The right-hand spray tank of an unmanned helicopter holds 5.7 litres, 6 kg of pesticide mix. Coordinates: x aft from the mast, y right from the centre plane, z up from the ground. Its bracket takes four M5 screws at x −55 and 60, z 352 and 384; weld-on bosses bring the tank's own face to y 108. A rubber rest touches it at y 122, z 275. Two landing legs leave 320 mm between them, from x −154 to 166. A bought filler neck, 60 mm across, is welded on top with its rim at z 459 and is 16 mm high. A hose outlet with a 9.9 mm spigot goes in the bottom. The tank should empty fully and survive hard landings. A year's need is 120.

Pesticides and knocks call for polyethylene. At 120 a year, rotational moulding makes a closed hollow body on a cheap tool, and HDPE can be welded to the bought fittings.

- **Body:** 316 mm long, 148 wide and 182 high without neck and sump, with a 3 mm wall. The ends are domed, which spreads the liquid's surge and passes between the legs.
- **Mounting face:** a flat pad stands out to y 108, with four 9 mm holes for the weld-on bosses. The wall slopes in at 45° round it, so that it leaves the mould easily.
- **Filler:** a round shoulder rises to a 60 mm neck. It is moulded closed with a small dome, then cut off at z 443, where the threaded neck is welded on.
- **Sump:** the floor dips 8 mm to a 10 mm outlet hole at x 12, so the last of the liquid drains.

CAD program (FreeCAD, mm):

```python
"""Right tank. x and z are the helicopter's; y = 0 is the tank's own middle plane, at the helicopter's y 183."""

import math
import FreeCAD as App
import Part
from FreeCAD import Vector

TANK = [(-153, 74, 259, 431, (3, 2.7), 340), (10, 74, 251, 433, (3, 2.7), 340), (163, 74, 259, 430, (3, 2.7), 340)]
TANK_PAD = 75
TANK_WALL = 3
FILLER_X = -78
FILLER_D = 60
FILLER_TOP = 459
OUTLET_X = 12
OUTLET_Z = 243
TANK_MOUTH = FILLER_TOP - 16
NECK_DOME = 9  # closes a neck in the mould, and is cut off
TANK_BOLTS = [(x, z) for x in (-55, 60) for z in (352, 384)]
Y = Vector(0, 1, 0)
Z = Vector(0, 0, 1)


def outline(corners):
    """A closed wire on the XY plane through rounded corners (x, y, radius)."""
    points, edges, legs = [Vector(x, y, 0) for x, y, _ in corners], [], []
    for k, (here, (_, _, radius)) in enumerate(zip(points, corners)):
        back, on = (points[k - 1] - here).normalize(), (points[(k + 1) % len(points)] - here).normalize()
        half = back.getAngle(on) / 2
        middle = here + (back + on).normalize() * (radius * (1 / math.sin(half) - 1))
        legs.append((here + back * (radius / math.tan(half)), middle, here + on * (radius / math.tan(half))))
    for leg, following in zip(legs, legs[1:] + legs[:1]):
        edges.append(Part.Arc(*leg).toShape())
        if (following[0] - leg[-1]).Length > 1e-6:
            edges.append(Part.LineSegment(leg[-1], following[0]).toShape())
    return Part.Wire(edges)


def box(x0, x1, y0, y1, radius):
    return [(x0, y0, radius), (x1, y0, radius), (x1, y1, radius), (x0, y1, radius)]


def spline(points, start, end):
    """A smooth cubic edge through points at parameters 0, 1, 2..., with the derivatives start and end at its ends."""
    last = len(points) - 1
    factors, slopes = [0.0], [start]
    for k in range(1, last):
        factors.append(1 / (4 - factors[-1]))
        slopes.append(((points[k + 1] - points[k - 1]) * 3 - slopes[-1]) * factors[-1])
    slopes.append(end)
    for k in range(last - 1, 0, -1):
        slopes[k] = slopes[k] - slopes[k + 1] * factors[k]
    third = 1 / 3
    poles = [points[0], points[0] + start * third]
    for k in range(1, last):
        poles.append((points[k] + slopes[k] * third) * 2 - (points[k + 1] - slopes[k + 1] * third))
    poles += [points[-1] - end * third, points[-1]]
    curve = Part.BSplineCurve()
    curve.buildFromPolesMultsKnots(poles, [4] + [1] * (last - 1) + [4], [float(k) for k in range(last + 1)], False, 3)
    return curve.toShape()


def section(x, half, z0, z1, above, below, mid):
    """The outline across X at x. Fullness 2 is an ellipse, 6 nearly square."""
    edges = []
    for high, power in ((z1 - mid, above), (z0 - mid, below)):
        turns = [k * math.pi / 400 for k in range(401)]
        fine = [Vector(x, half * math.copysign(abs(math.cos(t)) ** (2 / power), math.cos(t)), mid + high * (math.sin(t) ** (2 / power) if 0 < k < 400 else 0)) for k, t in enumerate(turns)]
        run = [0.0]
        for a, b in zip(fine, fine[1:]):
            run.append(run[-1] + (b - a).Length)
        points, i = [fine[0]], 0
        for k in range(1, 12):
            s = run[-1] * k / 12
            while run[i + 1] <= s:
                i += 1
            points.append(fine[i] + (fine[i + 1] - fine[i]) * ((s - run[i]) / (run[i + 1] - run[i])))
        points.append(fine[-1])
        way = math.copysign(run[-1] / 12, high)
        edges.append(spline(points, Vector(0, 0, way), Vector(0, 0, -way)))
    return Part.Wire(edges)


def closing(row, depth):
    """Rows that close an end over depth as a dome."""
    x, half, z0, z1, above, below, mid = row
    rows = []
    for f in (0.12, 0.2, 0.3, 0.4, 0.5, 0.6, 0.7, 0.8, 0.87, 0.93, 0.97, 0.99, 1):
        rows.append((x + depth * (1 - math.sqrt(1 - f * f)), half * f, mid + (z0 - mid) * f, mid + (z1 - mid) * f, above, below, mid))
    return rows


def even(rows):
    """Rows at even steps, on curves that pass through the given ones and never overshoot them."""
    steps = [math.hypot(b[0] - a[0], max(abs(v - u) for u, v in zip(a[1:4], b[1:4]))) for a, b in zip(rows, rows[1:])]
    rates = [[(v - u) / h for u, v in zip(a, b)] for a, b, h in zip(rows, rows[1:], steps)]
    slopes = [rates[0], *([2 * p * q / (p + q) if p * q > 0 else 0 for p, q in zip(a, b)] for a, b in zip(rates, rates[1:])), rates[-1]]
    out, count = [], min(max(round(sum(steps) / 15), 20), 40)
    for i in range(count):
        s, k = i * sum(steps) / (count - 1), 0
        while k < len(steps) - 1 and s > steps[k]:
            s, k = s - steps[k], k + 1
        t, h = s / steps[k], steps[k]
        out.append([(1 + 2 * t) * (1 - t) ** 2 * a + t * (1 - t) ** 2 * h * p + t * t * (3 - 2 * t) * b + t * t * (t - 1) * h * q for a, b, p, q in zip(rows[k], rows[k + 1], slopes[k], slopes[k + 1])])
    return out


def stations(rows, wall, start, end):
    """The rows of a body's loft. start, end: depths of the domes. With wall: those of the room inside it."""
    rows = [(*r[:4], *r[4], r[5]) for r in rows]
    near = [(rows[max(k - 1, 0)], rows[min(k + 1, len(rows) - 1)]) for k in range(len(rows))]
    rows = [(r[0], *(r[i] + way * wall * math.hypot(1, (b[i] - a[i]) / (b[0] - a[0])) for i, way in ((1, -1), (2, 1), (3, -1))), *(n - (n - 2) * wall / r[1] for n in r[4:6]), r[6])
            for r, (a, b) in zip(rows, near)]
    for way, depth in ((1, start), (-1, end)):
        first, *rest = rows[::way]
        first = (first[0] + way * wall, *first[1:])
        rows = (closing(first, way * (depth - wall)) + rest)[::way]
    return even(rows)


def body(rows, wall, start, end):
    """A smooth solid along X through rows."""
    return Part.makeLoft([section(*r) for r in stations(rows, wall, start, end)], True, False, False, 8)


def boss(corners, wall):
    """A turned boss from its (radius, height, edge radius) corners between two points on the axis, or with wall the room inside it."""
    whole = Part.Face(outline([(-r, h, edge) for r, h, edge in corners[::-1]] + corners))
    if wall:
        whole = whole.makeOffset2D(-wall)
    half = whole.common(Part.makePlane(200, 1200, Vector(0, -600, 0))).Faces[0]
    return half.rotated(Vector(), Vector(1, 0, 0), 90).revolve(Vector(), Z, 360)


def tank_form(wall):
    """The closed left tank about its own middle plane, or with wall the room inside it."""
    neck = [(52, 385, 4), (52, 412, 4), (36, TANK_MOUTH - 2, 4), (FILLER_D / 2, TANK_MOUTH - 2, 1), (FILLER_D / 2, TANK_MOUTH + NECK_DOME, 5)]
    sump = [(18, OUTLET_Z, 6), (36, OUTLET_Z + 26, 4), (36, 300, 4)]
    filler = boss(neck, wall).translated(Vector(FILLER_X, 0, 0))
    outlet = boss(sump, wall).translated(Vector(OUTLET_X, 0, 0))
    inset = 0.41 * wall
    rims = []
    for grow in (0, 16 - wall):
        rim = outline(box(inset - 66 - grow, 71 - inset + grow, 340 + inset - grow, 394 - inset + grow, 10 - inset + grow))
        rims.append(rim.rotated(Vector(), Vector(1, 0, 0), 90).translated(Y * (TANK_PAD - wall - grow)))
    pad = Part.makeLoft(rims, True, True)
    pad = pad.makeFillet(7 - wall, [e for e in pad.Edges if e.CenterOfMass.y > TANK_PAD - wall - 0.1])
    return body(TANK, wall, 66, 72).fuse([pad, filler, outlet])


def make_left_tank():
    tank = tank_form(0).cut(tank_form(TANK_WALL))
    tank = tank.cut(Part.makeBox(400, 200, 100, Vector(-200, -100, TANK_MOUTH)))
    holes = [Part.makeCylinder(5, 8, Vector(OUTLET_X, 0, OUTLET_Z), Z)]
    for x, z in TANK_BOLTS:
        holes.append(Part.makeCylinder(4.5, 6, Vector(x, TANK_PAD, z), Vector(0, -1, 0)))
    return tank.cut(holes)


result = make_left_tank().mirror(Vector(), Y)
Part.show(result)
```
